This panel covers the tank and service parts over a tractor's left track. Sizes run outboard and ahead from the rearmost of three M8 threads in a level frame rail; the others are 430 and 870 mm ahead. The rail's inner edge is 21 mm inboard. A hood covers the bolts, out to 31 mm at the rear and 62 mm at the front. From 60 mm outboard the walls below fall outward at 7°. Their top corners lie at 36 mm out and 57 behind, 370 out and 40 ahead, and 450 out and 1,215 ahead. A separate front cover joins along a line from 66 out, 1,030 ahead to 446 out, 1,228 ahead. A filler neck 60 mm across rises at 172 out, 105 ahead. An oil filter with a 90 mm square head, at 266 out and 925 ahead, must lift out through a hinged hatch, with fuses and a battery switch beside it. The tank's top is 40 mm below the rail, out to 302 mm. Rain must run off. Make 20 a year.

One sheet can lie on the rail and shed rain if it has a single bend. So 1.9 mm DC01 is laser cut and folded along a line 60 mm outboard: a level strip for the three bolts, then a face that falls outward at 7°. At the tank's outer edge it still clears the tank by about 10 mm.

The bolt holes are 10 mm for M8, which allows for the welded frame.

The hatch opening starts 213 mm outboard. It is 138 mm wide at the rear and 200 mm at the front, and stops about 29 mm short of the outer wall, which leaves a rim to stiffen the edge. The filter passes through it upright. Along its inner edge four 6.4 mm holes take clinch nuts for two hinges, since the sheet is too thin for threads.

The filler hole is 70 mm, 5 mm clear of the neck all round, so the panel can be lowered over it.

Left open, the 5 mm ring round the neck and the 2 mm gap round the hatch would let water that runs down the face drip onto the tank, the fuses and the battery switch. So both are covered with chloroprene rubber, which bears weather and spilt oil. A 2 mm ring, 58 mm inside and 90 mm outside, is slipped over the neck once the panel is bolted down, and only then glued to the panel, so it grips the neck all round even where the welded frame has put it off centre.

The hatch's designer is asked for 2 mm strip of the same rubber, 25 mm wide, over the gap on the three free sides, glued to the hatch; without it, rain still gets in there. It laps the panel by about 11 mm, and the 29 mm rim has room for that. The front side slants across the fall, so a 10 mm rubber bead is glued to the panel just ahead of that strip, from the hinge side to the outer wall, and turns the water aside. Along the hinges, 1 mm rubber sheet, 70 mm wide and cut close round them, covers the gap. Only its outer 15 mm on each side is glued, one to the panel and one to the hatch: the 40 mm between stretches by about 2 mm as the hatch swings, and stays out of the filter's way. The little that still drips in at the two hinges lands on the tank and the floor, clear of the fuses and the switch.

The part in build123d (millimetres):

```python
"""Left pod top."""

from functools import cache
from math import atan2, cos, degrees, radians, sin, tan
from build123d import *

DOWN = (0, 0, -1)
SKIN = 1.9
PLATE = 9.53
SKIN_BEND = 3
CLEAR = {3: 3.4, 4: 4.5, 5: 5.5, 6: 6.6, 8: 9, 10: 11, 12: 13.5, 14: 15.5, 16: 17.5, 24: 26}
TRACK_X = 620
TRACK_GAP = 146
TRACK_OUTSIDE = TRACK_X + TRACK_GAP / 2 + PLATE
RAIL_IN = 215
RAIL_SCREW_X = 236
RAIL_SCREWS = (-400, 40, 470)
NOSE_BACK = -1090
SEAM_HALF = 300
SEAM_Z = 1334
POD_PLAN = [(325, -1108), (640, -890), (686, -745), (606, 430), (272, 527)]
POD_TOP, POD_KNEE, POD_SLOPE, POD_SEAM_Y, POD_SEAM_LAP = 1125, 296, 7, -560, 14
HATCH_IN, HATCH_RIM, HATCH_BACK, HATCH_FRONT, HATCH_GAP = 155, 30, 310, (-535, -605), 2
HATCH_HINGES = (-390, 130)
HINGE_SCREWS = (20, 40)
FILLER = (408, 365)


def outline(*corners):
    """A face through corners (u, v); a third number rounds that corner."""
    with BuildSketch() as face:
        Polygon(*[c[:2] for c in corners], align=None)
        for u, v, radius in (c for c in corners if len(c) > 2 and c[2]):
            fillet(face.vertices().sort_by_distance((u, v, 0))[0], radius)
    return face.sketch


def beside(path, by):
    """The open path moved to its left, with mitred corners."""
    ways = [(Vector(*b[:2]) - Vector(*a[:2])).normalized() for a, b in zip(path, path[1:])]
    lefts = [Vector(-way.Y, way.X) for way in ways]
    mitres = [(a + b) / (1 + a.dot(b)) for a, b in zip([lefts[0], *lefts], [*lefts, lefts[-1]])]
    return [(p[0] + m.X * by, p[1] + m.Y * by) for p, m in zip(path, mitres)]


def folded(path, thickness, radius):
    """The section of a bent sheet. It lies to the left of the path, and each bend has that inside radius."""
    lefts = [(b[0] - a[0]) * (c[1] - b[1]) > (b[1] - a[1]) * (c[0] - b[0]) for a, b, c in zip(path, path[1:], path[2:])]
    near = [0, *(radius + thickness * left for left in lefts), 0]
    far = [0, *(radius + thickness * (not left) for left in lefts), 0]
    return outline(*[(*p, r) for p, r in zip(path, near)], *[(*p, r) for p, r in zip(beside(path, thickness), far)][::-1])


def polar(centre, radius, angle):
    return centre[0] + radius * cos(radians(angle)), centre[1] + radius * sin(radians(angle))


def between(a, b, v):
    """The first coordinate of the line from a to b where its second is v."""
    return a[0] + (b[0] - a[0]) * (v - a[1]) / (b[1] - a[1])


def barrel(diameter, start, way, length, mode=Mode.ADD):
    add(Solid.make_cylinder(diameter / 2, length, Plane(start, z_dir=way)), mode=mode)


def bore(diameter, start, way, length):
    barrel(diameter, start, way, length, Mode.SUBTRACT)


def pod_half(y):
    return between(POD_PLAN[2], POD_PLAN[3], y)


def bearing_to(a, b):
    return degrees(atan2(b[1] - a[1], b[0] - a[0]))


def on_pod(x, y):
    """From the plan to the sloping face of a pod."""
    return (x - POD_KNEE) / cos(radians(POD_SLOPE)), y


def pod_place(side, u=0, y=0, height=0):
    return Pos(side * POD_KNEE, 0, POD_TOP) * Rot(0, side * POD_SLOPE, 0) * Pos(side * u, y, height)


FACET_ANGLE = bearing_to(POD_PLAN[1], POD_PLAN[2])
SEAM_HIGH = polar(POD_PLAN[2], -POD_SEAM_LAP, FACET_ANGLE)
SEAM_INNER = (SEAM_HALF + 2, POD_SEAM_Y)


def hatch_edge(y):
    return on_pod(pod_half(y), y)[0] - HATCH_RIM


def hatch_outline(grow):
    inner, outer = HATCH_FRONT
    return outline((HATCH_IN - grow, HATCH_BACK + grow, 8 + grow), (HATCH_IN - grow, inner - 1.4 * grow, 8 + grow), (hatch_edge(outer) + grow, outer - 1.4 * grow, 8 + grow), (hatch_edge(HATCH_BACK) + grow, HATCH_BACK + grow, 8 + grow))


CLINCH_HOLE = 6.4


@cache
def make_left_pod_top():
    """Its inner strip lies level on the frame's rail, under the hood; the rest falls outward.

    X points outboard and -Y ahead. The rearmost M8 thread opens at (236, 470, 1123.1), on top of the rail.
    Rubber that is glued on at assembly covers the gaps round the filler neck and the hatch.
    """
    edge = TRACK_OUTSIDE
    with BuildPart() as part:
        extrude(Plane.XZ * folded([(edge, POD_TOP - (edge - POD_KNEE) * tan(radians(POD_SLOPE))), (POD_KNEE, POD_TOP), (RAIL_IN, POD_TOP)], SKIN, SKIN_BEND), -NOSE_BACK, both=True)
        extrude(outline((RAIL_IN, POD_SEAM_Y), SEAM_INNER, SEAM_HIGH, POD_PLAN[2], (*POD_PLAN[3], SKIN_BEND + SKIN), POD_PLAN[4], (RAIL_IN, POD_PLAN[4][1])), SEAM_Z, mode=Mode.INTERSECT)
        with BuildSketch(Plane(pod_place(1))):
            add(hatch_outline(HATCH_GAP / 2))
            with Locations((on_pod(*FILLER)[0], FILLER[1])):
                Circle(35)
            with Locations(*[(HATCH_IN - far, y) for y in HATCH_HINGES for far in HINGE_SCREWS]):
                Circle(CLINCH_HOLE / 2)
        extrude(amount=5, both=True, mode=Mode.SUBTRACT)
        for y in RAIL_SCREWS:
            bore(CLEAR[8] + 1, (RAIL_SCREW_X, y, POD_TOP), DOWN, SKIN)
    return part.part


result = make_left_pod_top()
```
